We need the piece that joins a robot hand to its arm; 500 a year. Take the centre of the hand's end face as datum, with height toward the fingers and the back of the hand at 90°.

The arm's adapter has a bore for a nominal 33 mm, 10.5 mm deep, with a flat 14.5 mm from the axis at 90°; the play is on its side. Its radial M4 screws stand at height 5 mm, at 45, 135, 225, 270 and 315°.

Above sits the wrist collar. Its face lies at 10.5 mm and has a round recess, 33.1 mm across and 1 mm deep. Four M3 screws come up from your side at x ±8.2, y ±4 mm, with heads 5.5 mm across and 3 mm high. A cable socket, 5.4 × 13.4 mm with its long side along y, starts at height 7.5 mm. Its flange, 7.4 × 15.4 × 0.8 mm, is caught against the recess's floor. The arm's plug enters from below.

Worst load: 80 N across the hand at height 146 mm. Dry indoor use, refitted often.

The adapter asks for a round plug with a flat, so I turn it from 7075 bar and mill the rest. It is 33 mm across and 11.5 mm long; the last millimetre enters the collar's recess and centres it.

Inside I bore it to 25 mm, which leaves a 4 mm wall for the M4 threads, 2 mm behind the flat, and room for the arm's plug. A lid 3 mm thick remains at the top. The M3 heads lie under it, 11.9 mm from the axis at their outermost, so they clear the bore. The flat stops at 10.5 mm, and the pilot stays fully round.

The lid has an opening 0.2 mm larger than the socket and a pocket 0.8 mm deep for its flange. At the collar's face the load makes 80 × 135.5 = 10,800 N mm, about 200 N on the worst M3 screw. Hard anodising guards the outside against wear from refitting. Six pairs of small notches mark the lower rim.

The model, in CadQuery:

```python
"""Wrist spigot."""

import math
import cadquery as cq

FAR = 60
M4 = 4
M3_FREE = 3.4
WRIST_SCREWS = [(x, y) for x in (-8.2, 8.2) for y in (-4, 4)]
SPIGOT_D, SPIGOT_L, SPIGOT_BORE, SPIGOT_PILOT, SPIGOT_LID = 33, 10.5, 25, 1, 3
SPIGOT_HOLES, SPIGOT_HOLE_Z = (45, 135, 225, 270, 315), 5  # M4, for the arm's adapter
NOTCH_PAIRS, NOTCH_APART, NOTCH_W, NOTCH_H = 6, 12, 1.6, 2.4
SPIGOT_FLAT = 14.5  # at the back, so that the hand goes into the adapter one way only
PLUG_SOCKET = (5.4, 13.4)
SOCKET_FLANGE = 0.8


def turn(angle):
    return math.cos(math.radians(angle)), math.sin(math.radians(angle))


def socket(play, z):
    return (
        cq.Workplane("XY", origin=(0, 0, z))
        .rect(PLUG_SOCKET[0] + 2 * play, PLUG_SOCKET[1] + 2 * play)
        .extrude(FAR)
        .edges("|Z")
        .fillet(1.6 + play)
    )


def spigot_holes():
    return [cq.Plane((SPIGOT_D / 2 * c, SPIGOT_D / 2 * s, SPIGOT_HOLE_Z), (-s, c, 0), (c, s, 0)) for c, s in map(turn, SPIGOT_HOLES)]


top, r, bore = SPIGOT_L + SPIGOT_PILOT, SPIGOT_D / 2, SPIGOT_BORE / 2
spigot = (
    cq.Workplane("XZ")
    .polyline([(bore + 0.4, 0), (r - 0.4, 0), (r, 0.4), (r, top - 0.3), (r - 0.3, top), (0, top), (0, top - SPIGOT_LID), (bore, top - SPIGOT_LID), (bore, 0.4)])
    .close()
    .revolve(360, (0, 0, 0), (0, 1, 0))
)
for side in (-1, 1):
    spigot = spigot.cut(
        cq.Workplane("XY")
        .polarArray((r + bore) / 2, side * NOTCH_APART / 2, 360, NOTCH_PAIRS)
        .rect(r - bore + 2, NOTCH_W)
        .extrude(NOTCH_H)
    )
spigot = spigot.cut(
    cq.Workplane("XY").center(0, SPIGOT_FLAT + r / 2).rect(SPIGOT_D, r).extrude(SPIGOT_L)
)
for plane in spigot_holes():
    spigot = spigot.cut(cq.Workplane(plane).circle(M4 / 2).extrude(bore - r - 1))
spigot = (
    spigot.cut(socket(0.1, 0))
    .cut(socket(1.1, top - SOCKET_FLANGE))
    .cut(cq.Workplane("XY").pushPoints(WRIST_SCREWS).circle(M3_FREE / 2).extrude(FAR))
)

result = spigot
```
